- Closes the motor end of a ball-screw axis and takes the screw's thrust, 2,100 N either way at a stall.
- Datum: the base's end face, on its underside and centreline. The screw lies 35 mm up.
- Base: channel 110 wide, 45 high. M3 threads at ±51, 5 and 39 up; 3 mm dowels at ±31.5, 5 up, standing 3 proud. Inside, rail pads are 10 high and rails start at least 22 in.
- Two bearings 12 x 28 x 8, starting at the end face, clamped by a ring 41.5 x 5 with four M3 screws on a 34 circle.
- Motor housing: 64 or 50 square, spigot 42 x 2, M4 threads 19 either side of the screw's axis both ways.
- Cover: underside 63.5 up, 82 between lips, M3 screws at ±12, 4 outside the face.
- Two M4 bumper studs facing inward at ±32, 47 up.
- 400 a year, four a machine.

Screw, bearings and motor must share one axis. I mill the plate from 6061 and bore the 28 mm bearing seat and the 42 mm housing recess in one set-up. It is anodised black with the seats masked.

The plate is 8 mm thick, with a boss reaching 19 mm into the channel, 3 mm short of the rails. The boss gives the bearings a full seat and a 3 mm shoulder: 2,100 N over π x 28 x 3 mm is 8 MPa in shear. The recess is 0.4 mm deeper than the end face, so the bearings stand proud and the ring clamps them before it bottoms.

The housing covers the middle of the plate, so its M4 screws go in from the boss side. Of the four M3 screws outside it, the upper two take most of a stall, 2,100 x 30 / 34 / 2 = 930 N each.

One dowel enters a round hole and the other a slot, so small spacing errors don't bind. The neck is 81.2 mm wide, and the cover rests on its flat top only.

The model, in CadQuery:

```python
"""Drive plate. Closes the drive end and holds the pair of angular-contact bearings."""

import math
import cadquery as cq

PITCH = {3: 0.5, 4: 0.7}
TAP_DRILL = {3: 2.5, 4: 3.3}
CLEARANCE = {3: 3.4, 4: 4.5}
COUNTERBORE = {3: 6.0, 4: 7.6}
REAM_STOCK = 0.2
REAM_RUNOUT = 1.0
LEAD_IN = 0.5  # chamfer at the mouth of each seat and on each spigot
DOWEL_PLAY, DOWEL_FLOAT = 0.04, 1  # of a dowel in a slot: across it, and each way along it


def mirrored(half):
    """A closed outline from its right half."""
    return [*half, *((-a, b) for a, b in reversed(half))]


HALF = 55
WALL_H = 45
WALL_CHAMFER = 3
PAD_Z = 10
COVER_TOP = 66
COVER_FLAT = 29
COVER_HALF = 45
COVER_EAVE = 59
COVER_T = 2.5
LIP_T = 4
COVER_PLAY = 0.4  # on each side of the drive plate and the end cap, so that the cover lies on their flat tops only
SCREW_Z = 35
RAIL_Y = 31.5
DRIVE_PLATE_T = 8
NECK_R = 3.5
DRIVE_BOSS = 19
BEARING_W = 8
FIXED_D = 28
FIXED_SHOULDER = 23
RECESS_D = 42
RETAINER_PCD = 34
RETAINER_GAP = 0.4  # the bearing pair stands this far proud of its seat, so that the retainer never bottoms
HOUSING_SCREWS = 19
BUMPER_Y = 32
BUMPER_Z = 47
BOSS_HALF, BOSS_TOP, BOSS_CHAMFER, BOSS_CLEAR = 38, 60, 4, 0.5
COVER_UNDERSIDE = [(COVER_HALF - LIP_T, COVER_EAVE - 1.5), (COVER_FLAT - 0.5, COVER_TOP - COVER_T)]
END_NECK = [(y - COVER_PLAY, z) for y, z in ((COVER_HALF - LIP_T, WALL_H), *COVER_UNDERSIDE)]
END_OUTLINE = mirrored([(HALF, 0), (HALF, WALL_H - WALL_CHAMFER), (HALF - WALL_CHAMFER, WALL_H), *END_NECK])
BOSS_OUTLINE = mirrored([(BOSS_HALF, PAD_Z + BOSS_CLEAR), (BOSS_HALF, BOSS_TOP - BOSS_CHAMFER), (BOSS_HALF - BOSS_CHAMFER, BOSS_TOP)])
PORT_Y, PORT_Z = 51, (5, 39)
END_DOWEL_Z, COVER_SCREW_Y = 5, 12


def tapped(body, size, depth):
    """Blind tapped holes at the points on the stack, with the tap drill running on below the thread."""
    return body.cboreHole(TAP_DRILL[size], size, depth, depth + 2 * PITCH[size])


# The outline of both ends of a module, on which the cover lies
plate = (
    cq.Workplane("YZ")
    .polyline(END_OUTLINE).close()
    .extrude(-DRIVE_PLATE_T)
    .edges("|X")
    .filter(lambda e: math.isclose(e.Center().z, WALL_H, abs_tol=1e-4) and abs(e.Center().y) < COVER_HALF)
    .fillet(NECK_R)
)
boss = cq.Workplane("YZ").polyline(BOSS_OUTLINE).close().extrude(DRIVE_BOSS)
plate = plate.union(boss)

# Retainer recess, bearing seat and shoulder, with their lead-ins, around the screw's axis
recess_r, seat_r, shoulder_r = RECESS_D / 2, FIXED_D / 2, FIXED_SHOULDER / 2
bore = (
    cq.Workplane("XY", origin=(0, 0, SCREW_Z))
    .polyline([
        (-DRIVE_PLATE_T, 0),
        (-DRIVE_PLATE_T, recess_r + LEAD_IN),
        (-DRIVE_PLATE_T + LEAD_IN, recess_r),
        (RETAINER_GAP, recess_r),
        (RETAINER_GAP, seat_r + LEAD_IN),
        (RETAINER_GAP + LEAD_IN, seat_r),
        (2 * BEARING_W, seat_r),
        (2 * BEARING_W, shoulder_r),
        (DRIVE_BOSS, shoulder_r),
        (DRIVE_BOSS, 0),
    ])
    .close()
    .revolve(360, (0, 0, 0), (1, 0, 0))
)
plate = plate.cut(bore)

# Drive plate screws
plate = (
    plate.copyWorkplane(cq.Workplane("ZY", origin=(-DRIVE_PLATE_T, 0, 0)))
    .pushPoints([(z, y) for y in (-PORT_Y, PORT_Y) for z in PORT_Z])
    .cboreHole(CLEARANCE[3], COUNTERBORE[3], 3.2)
)

# Housing bolts
plate = (
    plate.copyWorkplane(cq.Workplane("YZ", origin=(DRIVE_BOSS, 0, SCREW_Z)))
    .rarray(2 * HOUSING_SCREWS, 2 * HOUSING_SCREWS, 2, 2)
    .cboreHole(CLEARANCE[4], COUNTERBORE[4], 5)
)

# Dowels: a reamed hole sets the place, and a slot that points at that hole sets the direction
plate = (
    plate.copyWorkplane(cq.Workplane("YZ"))
    .pushPoints([(-RAIL_Y, END_DOWEL_Z)])
    .cboreHole(3 - REAM_STOCK, 3, 3.3, 3.3 + REAM_RUNOUT)
)
plate = (
    plate.copyWorkplane(cq.Workplane("YZ"))
    .pushPoints([(RAIL_Y, END_DOWEL_Z)])
    .slot2D(2 * DOWEL_FLOAT + 3 + DOWEL_PLAY, 3 + DOWEL_PLAY)
    .cutBlind(-3.3)
)

# Bumper studs
plate = tapped(
    plate.copyWorkplane(cq.Workplane("YZ", origin=(DRIVE_BOSS, 0, 0)))
    .pushPoints([(-BUMPER_Y, BUMPER_Z), (BUMPER_Y, BUMPER_Z)]),
    4, 10,
)

# Cover screws
plate = tapped(
    plate.copyWorkplane(cq.Workplane("XY", origin=(-DRIVE_PLATE_T / 2, 0, COVER_TOP - COVER_T)))
    .pushPoints([(0, -COVER_SCREW_Y), (0, COVER_SCREW_Y)]),
    3, 7,
)

# Retainer screws
plate = tapped(
    plate.copyWorkplane(cq.Workplane("ZY", origin=(RETAINER_GAP, 0, SCREW_Z)))
    .polarArray(RETAINER_PCD / 2, 0, 360, 4),
    3, 9,
)

result = plate
```
